Two connector boxes hang side by side on the rear of a robot's cast foot. This part closes the front of each box and carries it on the foot.

Datum: the box's centre on the foot's flat rear face, y across, z up.
- The box is steel tube, 250 wide and 200 high, wall 5, outer corners 10. It joins the side away from the foot.
- The foot has M8 threads at (±55, −15) and (±30, 38).
- Cables come out of a tunnel in the foot, from y = −30 to 70 and from z = −53 down to the foot's underside at z = −115, where the foot stands on a steel plate. Behind the second box the foot is closed there.
- The supply's earth core ends at (−95, 10), in a ring lug for M5.

A full box weighs about 15 kg, centred some 110 mm behind the foot. Plant floor, dust and oil mist. Both boxes take the same part: 800 a year.

A flat plate does this job: 15 kg at 110 mm is only 16 N m on four M8 screws. I cut it by laser from 6 mm S235, which welds well to the steel tube and takes the M5 earth thread directly, with about seven turns.

Its outline is the tube's own, 250 by 200 with 10 mm corners, so the weld runs along one flush edge, but for a tongue at the bottom. The four holes are 9 mm.

The cable window runs from y = −30 to 70, as wide as the tunnel, and from z = −93 to −45. Its top edge stands 8 mm above the tunnel's roof, so the cables do not bear on it. Its bottom edge stays 2 mm above the tube's inner wall and clear of the weld. The corners have a radius of 8 mm.

The tunnel's mouth goes on for 15 mm below the tube. A plate that ended with the tube would leave a slot there, about 100 by 15 mm, and dust and oil mist would get in through it and on through the window. So the tongue, from y = −40 to 80, reaches down to z = −114. That is 10 mm past the tunnel on each side and 1 mm clear of the steel plate under the foot; a bead of sealant round the tongue closes that gap when the box is mounted. Along the tongue the weld is a fillet under the tube. On the second box the tongue has nothing to cover and does no harm.

The edges are tumbled, because cables rub there, and the plate is powder coated together with its box after welding, with the earth point and the face on the foot masked.

The model, in build123d:

```python
"""Box back."""

import math
from build123d import *

def grid(us, vs):
    return [(u, v) for u in us for v in vs]


def oblong(u0, u1, v0, v1, r=0):
    return [(u0, v0, r), (u1, v0, r), (u1, v1, r), (u0, v1, r)]


CLEAR = {3: 3.4, 4: 4.5, 5: 5.5, 6: 6.6, 8: 9, 10: 11, 12: 13.5, 16: 17.5, 20: 22}
TUNNEL = (-190, -90, 62)  # the foot's cable tunnel: its two sides and its roof, from the robot's middle and the foot's underside; there the box's centre is at (-BOX_Y, BOX_Z)
BOX_W = 250
BOX_H = 200
BOX_R = 10
BOX_END_T = 6
BOX_Y, BOX_Z = 160, 115
BOX_BOLTS = grid((-55, 55), (-15,)) + grid((-30, 30), (38,))
EARTH_SCREW = (-95, 10)
TONGUE_SIDE, TONGUE_GAP = 10, 1  # the tongue's reach past the tunnel's sides, and its gap over the steel plate under the foot
ADD = Mode.ADD
CUT = Mode.SUBTRACT
WAY = {"X": Vector(1, 0, 0), "Y": Vector(0, 1, 0), "Z": Vector(0, 0, 1)}
ORIGIN = [(0, 0)]


def point(axis, at, t):
    return Vector({"X": (t, at[0], at[1]), "Y": (at[0], t, at[1]), "Z": (at[0], at[1], t)}[axis])


def plane(axis, at=(0, 0), t=0.0, way=1):
    """The plane across an axis at t, looking along it (way 1) or back (-1)."""
    return Plane(point(axis, at, t), x_dir=WAY["Y" if axis == "X" else "X"], z_dir=WAY[axis] * way)


def corners(outline):
    """Each corner as the start, middle and end of its arc; a sharp one three times the same."""
    found = []
    for before, here, after in zip(outline[-1:] + outline[:-1], outline, outline[1:] + outline[:1]):
        p, r = Vector(*here[:2]), here[2] if len(here) > 2 else 0
        a, b = (Vector(*before[:2]) - p).normalized(), (Vector(*after[:2]) - p).normalized()
        half = math.acos(max(-1, min(1, a.dot(b)))) / 2
        found.append((p + a * (r / math.tan(half)), p + (a + b).normalized() * (r / math.sin(half) - r), p + b * (r / math.tan(half))) if r else (p, p, p))
    return found


def sketch(outline, place):
    """The face within an outline; place turns (u, v) into a point."""
    arcs, edges = [[place((p.X, p.Y)) for p in arc] for arc in corners(outline)], []
    for (start, middle, end), following in zip(arcs, arcs[1:] + arcs[:1]):
        if (end - start).length > 1e-6:
            edges.append(Edge.make_three_point_arc(start, middle, end))
        if (following[0] - end).length > 1e-6:
            edges.append(Edge.make_line(end, following[0]))
    return Face(Wire(edges))


def prism(axis, outline, start, end, mode=ADD, draft=0, edge=0, both=False):
    """An outline extruded from start to end, narrowing by its draft, with its far edge (or both) rounded."""
    way = WAY[axis] * math.copysign(1, end - start)
    face = sketch(outline, lambda p: point(axis, p, start))
    if face.normal_at().dot(way) < 0:
        face = sketch(outline[::-1], lambda p: point(axis, p, start))
    with BuildPart() as block:
        extrude(face, abs(end - start), taper=draft)
        if edge:
            rims = block.edges().group_by(Axis((0, 0, 0), way))
            fillet(rims[-1] + rims[0] if both else rims[-1], edge)
    add(block.part, mode=mode)


def rod(axis, d, start, end, places=ORIGIN, mode=ADD):
    with Locations(*[plane(axis, at, (start + end) / 2).location for at in places]):
        Cylinder(d / 2, abs(end - start), mode=mode)


def holes(axis, d, start, end, places=ORIGIN):
    rod(axis, d, start, end, places, CUT)


def box_outline(inset=0.0):
    return oblong(inset - BOX_W / 2, BOX_W / 2 - inset, inset - BOX_H / 2, BOX_H / 2 - inset, max(BOX_R - inset, 4))


with BuildPart() as back:
    prism("X", box_outline(), -BOX_END_T, 0)
    prism("X", oblong(TUNNEL[0] + BOX_Y - TONGUE_SIDE, TUNNEL[1] + BOX_Y + TONGUE_SIDE, TONGUE_GAP - BOX_Z, 0), -BOX_END_T, 0)  # the tongue shuts the tunnel's mouth below the tube
    prism("X", oblong(TUNNEL[0] + BOX_Y, TUNNEL[1] + BOX_Y, 7 - BOX_H / 2, TUNNEL[2] - BOX_Z + 8, 8), -BOX_END_T, 0, CUT)
    holes("X", CLEAR[8], -BOX_END_T, 0, BOX_BOLTS)
    holes("X", 5, -BOX_END_T, 0, [EARTH_SCREW])

result = back.part
```
